The carriage of the laser cutter needs a dust cover over its front, top and back. Two side walls, 276 mm apart inside, stay on the carriage and will be cut to your outline.

Heights are from the floor, depths from the nozzle's axis toward the back.

- The head reaches 53 mm in front of the axis. The nozzle travels between heights 668 and 948.
- A motor reaches up to 1560.
- A cable opening in the side wall ends at depth 487.
- Behind the carriage, a cable carrier lies under the cover with its top at 1171.
- A second carrier, 70 mm wide, loops up through the roof on the centre line, from depth -1 to 380.
- A light strip, 256 x 40 mm, goes on the front at height 1275. Its 4 mm cable leaves 115 mm left of centre.
- Six cleats with M5 threads will be welded inside the cover, four to its front and two to its back, and meet the side walls. Screws through the walls hold the cover by them.

The cover must come off without unplugging anything but its light. One per machine.

One sheet wraps front, roof and back, so there is a single piece to lift and no seam over the head. It is 2 mm DC01, laser-cut and folded twice, 275 mm wide to drop between the walls with half a millimetre a side.

The front stands 90 mm before the nozzle's axis, which leaves 35 mm to the head. It ends at height 970, above the nozzle's highest place. The roof's top is at 1572, so its underside clears the motor by 10 mm. The back stands at depth 495, behind the cable opening, and stops at 1198, 27 mm over the carrier beneath.

The roof has a slot of 84 x 394 mm for the looping carrier, with 7 mm at each side and 5 to 8 mm at the ends. With the cleats' six screws out, the cover therefore lifts straight up over the loop, and only the light has to be unplugged. A 6 mm hole passes the light's cable.

The part in CadQuery (millimetres):

```python
"""Z cover. x runs from the middle of the carriage, y toward the back with the nozzle's axis at y = 3470, and z up from the floor."""

import cadquery as cq

SHEET = 2
CARRIAGE_HALF = 138
CARRIAGE_BACK = 3850
NOZZLE_Y = 3470
COVER_FRONT = 3380
COVER_BACK = 3965
COVER_LOW = 970
COVER_SILL = 1198
COVER_TOP = 1572
Z_LIGHT = 1275
BEND = 2 * SHEET  # outside radius; the inside radius is SHEET

# the folded sheet's section, extruded across the carriage
cover = (
    cq.Workplane("YZ")
    .moveTo(COVER_FRONT, COVER_LOW)
    .lineTo(COVER_FRONT, COVER_TOP - BEND)
    .tangentArcPoint((COVER_FRONT + BEND, COVER_TOP), relative=False)
    .lineTo(COVER_BACK - BEND, COVER_TOP)
    .tangentArcPoint((COVER_BACK, COVER_TOP - BEND), relative=False)
    .lineTo(COVER_BACK, COVER_SILL)
    .lineTo(COVER_BACK - SHEET, COVER_SILL)
    .lineTo(COVER_BACK - SHEET, COVER_TOP - BEND)
    .tangentArcPoint((COVER_BACK - BEND, COVER_TOP - SHEET), relative=False)
    .lineTo(COVER_FRONT + BEND, COVER_TOP - SHEET)
    .tangentArcPoint((COVER_FRONT + SHEET, COVER_TOP - BEND), relative=False)
    .lineTo(COVER_FRONT + SHEET, COVER_LOW)
    .close()
    .extrude(CARRIAGE_HALF - 0.5, both=True)
)

# the Z carrier stands out through this slot
slot_front, slot_back = NOZZLE_Y - 6, CARRIAGE_BACK + 8
slot = (
    cq.Workplane("XY", origin=(0, (slot_front + slot_back) / 2, COVER_TOP - SHEET))
    .rect(84, slot_back - slot_front)
    .extrude(SHEET)
    .edges("|Z")
    .fillet(6)
)

# the light's cable
cable_hole = (
    cq.Workplane("XZ", origin=(-115, COVER_FRONT, Z_LIGHT))
    .circle(6 / 2)
    .extrude(-SHEET)
)

result = cover.cut(slot).cut(cable_hole)
```
